The last side panel at a machine bed's right rear corner carries a fender on top.

- Datum: bed centre for x and y, floor for z; rear is +y.
- Outer face at x = 1175, top at z = 620, bottom at z = 194, in line with the panel ahead, which ends at y = 1665.
- A bracket inside that joint has M5 threads at x = 1140, y = 1683, against its faces at z = 196 and 618.
- The rear corner's panel has its inner face at y = 2373 and becomes one piece with this part.
- The fender, 295 mm long, stands on the top with two M6 screws from above at x = 1140, y = 1932 and 1968. It takes light knocks, up to 100 N downward.
- Guide tabs of a way cover run inward of x = 1114.
- 200 a year.

Seen from the end this is a channel round the bracket, so it is folded from one piece of 2 mm DC01, with flanges reaching in to x = 1116. It runs from y = 1665.25, which leaves a fine seam, to 2373, where it butts against the rear corner and is welded. Powder coating follows, over the finished corner.

Only the front end is screwed, through one 6.6 mm hole in each flange; the weld holds the other.

The fender's screws need threads in a flange that nobody can reach from below once it is fitted. Two 8.7 mm holes therefore take M6 press nuts. A knock of 100 N, spread over the 145 mm on which the fender bears, bends the flange with 100 x 33 / 97 = 34 MPa.

The model, in CadQuery:

```python
"""Right rear skirt."""

import cadquery as cq

TOP, BOTTOM, HALF_WIDTH, SHEET = 620, 194, 1175, 2
SKIRT_X, SKIRT_SCREW_X, SKIRT_SCREW_OFF, SEAM = 1116, 1140, 18, 0.5
SKIRT_JOINTS = {1: (-1840, -675, 315, 1665), -1: (-1840, -490, 500, 1665)}  # right side, left side
SKIRT_REAR = 708
BUFFER_SCREW_Y = 1950
CLEAR = {3: 3.4, 4: 4.5, 5: 5.5, 6: 6.6, 8: 9, 10: 11}
BUFFER_NUT_HOLE = 8.7
BOTH = (1, -1)

BUFFER_HOLES = {end: [(SKIRT_SCREW_X, end * BUFFER_SCREW_Y + s * SKIRT_SCREW_OFF) for s in BOTH] for end in BOTH}

joint = SKIRT_JOINTS[1][-1]
front = joint + SEAM / 2
length = SKIRT_REAR - SEAM / 2
width, height = HALF_WIDTH - SKIRT_X, TOP - BOTTOM

inside = (
    cq.Workplane("XY", origin=(SKIRT_X, front, BOTTOM + SHEET))
    .box(width - SHEET, length, height - 2 * SHEET, centered=False)
    .edges("|Y and >X")
    .fillet(SHEET)
)

skirt = (
    cq.Workplane("XY", origin=(SKIRT_X, front, BOTTOM))
    .box(width, length, height, centered=False)
    .edges("|Y and >X")
    .fillet(2 * SHEET)
    .cut(inside)
)

joint_hole = (
    cq.Workplane("XY", origin=(0, 0, BOTTOM))
    .center(SKIRT_SCREW_X, joint + SKIRT_SCREW_OFF)
    .circle(CLEAR[6] / 2)
    .extrude(TOP - BOTTOM)
)
buffer_holes = (
    cq.Workplane("XY", origin=(0, 0, TOP))
    .pushPoints(BUFFER_HOLES[1])
    .circle(BUFFER_NUT_HOLE / 2)
    .extrude(-SHEET)
)

result = skirt.cut(joint_hole).cut(buffer_holes)
```
